Students plug trial circuits into a small breadboard that has to sit above a controller board. This part carries it.

Datum: centre of the controller board's top face.
- The board measures 100 x 50 mm. M3 screws pass through it at X ±45, Y ±20 and hold this part down as well.
- Breadboard: 47 mm across and 35 mm along X, on adhesive tape, centred at X 12.
- Plugs and bending leads need 28 mm of free height over the board.
- Two leads drop from above into plugs at X -43, Y -6 and X -41, Y 6.
- A thumb presses on the breadboard with about 50 N.
- The screws can span up to 36 mm from the board's face.
- Four a year, indoors.

A table with four legs leaves all sides open for leads. Printing it in PA12 powder makes plate and legs one piece, with nothing loose to line up over the screws.

The legs are 31 mm high and 7 mm across, with a 3.4 mm hole right through, so each screw clamps a full column. The plate is 4 mm thick, which brings the top to 35 mm.

The plate is only 72 mm long. Two strips 12 mm wide carry it on to the legs, and between them each end stays open for 28 mm. The two leads at X -43 and -41 drop straight through there. Its 48 mm width takes the breadboard.

With 50 N in the middle of the 90 mm span, the bending moment is 1.1 N m on 139 mm³, or 8 MPa, well within printed nylon.

CAD program (FreeCAD, mm):

```python
"""Board deck."""

import FreeCAD as App
import Part
from FreeCAD import Vector

M3_CLEAR = 3.4
STACK_HOLES = (90, 40)
DECK_PLATE, DECK_LEG_D, DECK_LEG_H, DECK_LUG = (72, 48, 4), 7, 31, 12


def grid(x, y):
    """The four corners of a centred x by y pattern."""
    return [(i * x / 2, j * y / 2) for i, j in ((1, 1), (-1, 1), (-1, -1), (1, -1))]


def make_slot(y):
    """A lug bar with round ends, centred on x = 0 at the given y."""
    x, r, z = STACK_HOLES[0] / 2, DECK_LUG / 2, DECK_LEG_H
    a, b = Vector(-x, y - r, z), Vector(x, y - r, z)
    c, d = Vector(x, y + r, z), Vector(-x, y + r, z)
    wire = Part.Wire([
        Part.LineSegment(a, b).toShape(),
        Part.Arc(b, Vector(x + r, y, z), c).toShape(),
        Part.LineSegment(c, d).toShape(),
        Part.Arc(d, Vector(-x - r, y, z), a).toShape(),
    ])
    return Part.Face(wire).extrude(Vector(0, 0, DECK_PLATE[2]))


def make_board_deck():
    # the plate's corners lie inside the lug bars
    length, width, thickness = DECK_PLATE
    plate = Part.makeBox(length, width, thickness, Vector(-length / 2, -width / 2, DECK_LEG_H))
    slots = [make_slot(y) for y in (STACK_HOLES[1] / 2, -STACK_HOLES[1] / 2)]
    legs, holes = [], []
    for x, y in grid(*STACK_HOLES):
        legs.append(Part.makeCylinder(DECK_LEG_D / 2, DECK_LEG_H, Vector(x, y, 0)))
        holes.append(Part.makeCylinder(M3_CLEAR / 2, DECK_LEG_H + thickness + 2, Vector(x, y, -1)))
    deck = plate.multiFuse(slots + legs).removeSplitter()
    return deck.cut(holes)


result = make_board_deck()
Part.show(result)
```
